Design the link between the shoulder and elbow of a robot arm. The two joint axes are parallel and 845 mm apart.

Each joint housing offers a socket, 113 mm in bore and 45 mm deep, whose floor opens to 99 mm. The sockets face each other, with their mouths 155 mm from the shoulder axis and 140 mm from the elbow axis. Each has twelve countersunk holes for radial M6 x 16 screws, 12 mm inside its mouth, and a hole for a 4 mm dowel in its floor, at 53 mm radius and midway between two of the screws. The two dowels lie on opposite sides of the link, and must keep the axes parallel.

The worst load is 1550 N m of bending at the shoulder end, when the link lies level: the shoulder drive's peak of 1240 N m, and square to it the base drive's of 930 N m. When the link stands upright, the shoulder drive's peak bends it and the base drive's twists it. Three leads of up to 3.5 mm run inside. The sockets' rims are 134 mm across, and the link shouldn't stand out beyond them. Splashes and carton dust reach it. One per arm, 100 arms a year.

The sockets lie on one line, so the link can be a plain tube. The mouths are 845 - 155 - 140 = 550 mm apart; with 45 mm in each socket the tube is 640 mm long. Drawn 6061-T6 needs turning only at its ends, whereas a casting would need a pattern and a long core.

The tube is 114 mm outside and 98 mm inside. Its ends are turned to 112.88 mm, which leaves 0.12 mm on the diameter, or 0.06 mm all round, for epoxy over the whole 45 mm. The wall there is still 7.4 mm, enough for M6 threads right through it.

At the row of threads, bending gives 1,550,000 / 61,000 = 25 MPa, or about 32 MPa with the metal lost to twelve holes. In the upright link, which is bent less, twist makes 930,000 / 122,000 = 8 MPa of shear, or 10 MPa with the holes; 6061-T6 yields at about 240 MPa. In the bond, bending makes at most 1,550,000 / 450,000 = 3.4 MPa of shear, and twist 930,000 / 900,000 = 1 MPa; a structural epoxy on clean aluminium bears 15 MPa or more. The screws hold the tube while the bond cures, and back it up later. One reamed dowel hole in each end face, on opposite sides of the tube, sets the two axes parallel. The harness has the whole bore.

The part in CadQuery (millimetres):

```python
"""Upper arm. z runs along the tube from its end in the shoulder's socket, which is 110 mm from the shoulder axis. Each end is bonded into its socket over the whole seat. The dowels set the elbow parallel to the shoulder; the screws hold it while it cures, and back the bond up."""

import cadquery as cq

UPPER_ARM = 845
TUBE_D, TUBE_BORE = 114, 98
LEAD_IN = 0.5
SEAT_SLIP = 0.12
TUBE_SOCKET = dict(bore=TUBE_D - 1, depth=45, ledge=7, screw=(6, 16, 12), row=12, dowel=4)
SHOULDER_REACH, ELBOW_REACH = 155, 140
TUBE_L = UPPER_ARM - SHOULDER_REACH - ELBOW_REACH + 2 * TUBE_SOCKET["depth"]

s = TUBE_SOCKET
seat_d = s["bore"] - SEAT_SLIP
seat_l = s["depth"] + 1

# The full diameter between the two seats
middle = (
    cq.Workplane("XY", origin=(0, 0, seat_l))
    .circle(TUBE_D / 2)
    .extrude(TUBE_L - 2 * seat_l)
    .edges("%CIRCLE")
    .chamfer(0.3 * (TUBE_D - seat_d) / 2)
)
tube = (
    cq.Workplane("XY")
    .circle(seat_d / 2)
    .extrude(TUBE_L)
    .union(middle)
    .faces(">Z")
    .workplane()
    .hole(TUBE_BORE)
    .faces("<Z or >Z")
    .edges()
    .chamfer(LEAD_IN)
)

# Radial seam screws, one row through each seat
screw_d, _, screw_count = s["screw"]
screw_z = s["depth"] - s["row"]
screws = (
    cq.Workplane("YZ")
    .pushPoints([(0, screw_z), (0, TUBE_L - screw_z)])
    .circle(screw_d / 2)
    .extrude(TUBE_D / 2 + 1)
)
for k in range(screw_count):
    tube = tube.cut(screws.rotate((0, 0, 0), (0, 0, 1), 360 * (k + 0.5) / screw_count))

# A reamed dowel hole in each end, with its drilled hole going 1 mm deeper
dowel_hole = (
    cq.Workplane("XY", origin=(0, (s["bore"] - s["ledge"]) / 2, 0))
    .circle(s["dowel"] / 2)
    .extrude(s["dowel"] + 1)
    .faces(">Z")
    .workplane()
    .circle(s["dowel"] / 2 - 0.1)
    .extrude(1)
)
tube = tube.cut(dowel_hole).cut(dowel_hole.rotate((0, 0, TUBE_L / 2), (1, 0, TUBE_L / 2), 180))

result = tube
```
